Over the pinion at the rear right corner of a microscope stage, an open pocket must be closed against dust and fingers. The seat round it is 40 mm long and 20 mm wide, and lies 2.5 mm below the neighbouring surface. From the pinion's axis (x right, y back), the seat runs from x = −19 to 21 and from y = −8.5 to 11.5, with the body's outer corner, rounded to a 2.5 mm radius, at its rear right. M2 threads 4.2 mm deep stand at (±10, 7). The pinion is 11.1 mm across its tips, on an 8.8 mm neck, and must lift out upward with the cover in place. A knob turns 3.5 mm above the seat. The cover carries no load; 1,000 are needed each year.

The cover should look like part of the body and stay clear of the knob. A piece of 2.5 mm 6061-T6 sheet brings its top level with the surface beside it and leaves 1 mm under the knob. Laser cutting gives the whole outline, so only the countersinks remain to be made before tumbling and black anodising.

It is 39.7 mm long, which leaves a 0.3 mm seam at its inner end. The outer corner has a 2.5 mm radius. The 12 mm hole passes the 11.1 mm pinion with about 0.45 mm all round, so the drive can be drawn out without removing the cover.

Two countersunk M2 screws sit flush, as standing heads would eat into the 1 mm gap. Below each countersink about 1.5 mm of straight hole is left.

The part in FreeCAD (millimetres):

```python
"""Drive cover. Around the knobs' axis."""

import FreeCAD as App
import Part
from FreeCAD import Vector

WIDTH, DEPTH, HEIGHT, CORNER = 180, 155, 27, 2.5
CLEAR = {2: 2.4, 2.5: 2.9, 3: 3.4, 4: 4.5}
SINK = {2: 4.4, 2.5: 5.7, 3: 6.4}
KNOB_X, KNOB_Y = 69, 66
SEAM = 0.15  # half the gap at the inner end
BAR_W = 20
LID_L, LID_SCREWS = 40, [(KNOB_X - 10, 73), (KNOB_X + 10, 73)]
LID_HOLE = 12  # the X pinion lifts out through it, with its knob
SLIDE_Z = 12.5
SLIDE_T = 12
TOP_Z = SLIDE_Z + SLIDE_T
TOP_T = HEIGHT - TOP_Z


def countersunk(shape, d, x, y):
    r, sink_r = CLEAR[d] / 2, SINK[d] / 2
    depth = sink_r - r  # 90 degree countersink
    hole = Part.makeCylinder(r, TOP_T, Vector(x, y, 0))
    sink = Part.makeCone(r, sink_r, depth, Vector(x, y, TOP_T - depth))
    return shape.cut(hole).cut(sink)


x_max, y_max = WIDTH / 2 - KNOB_X, DEPTH / 2 - KNOB_Y
length = LID_L - 2 * SEAM

cover = Part.makeBox(length, BAR_W, TOP_T, Vector(x_max - length, y_max - BAR_W, 0))
corner = [
    e for e in cover.Edges
    if abs(e.CenterOfMass.x - x_max) < 1e-4 and abs(e.CenterOfMass.y - y_max) < 1e-4
]
cover = cover.makeFillet(CORNER, corner)
cover = cover.cut(Part.makeCylinder(LID_HOLE / 2, TOP_T))
for x, y in LID_SCREWS:
    cover = countersunk(cover, 2, x - KNOB_X, y - KNOB_Y)

result = cover
Part.show(result)
```
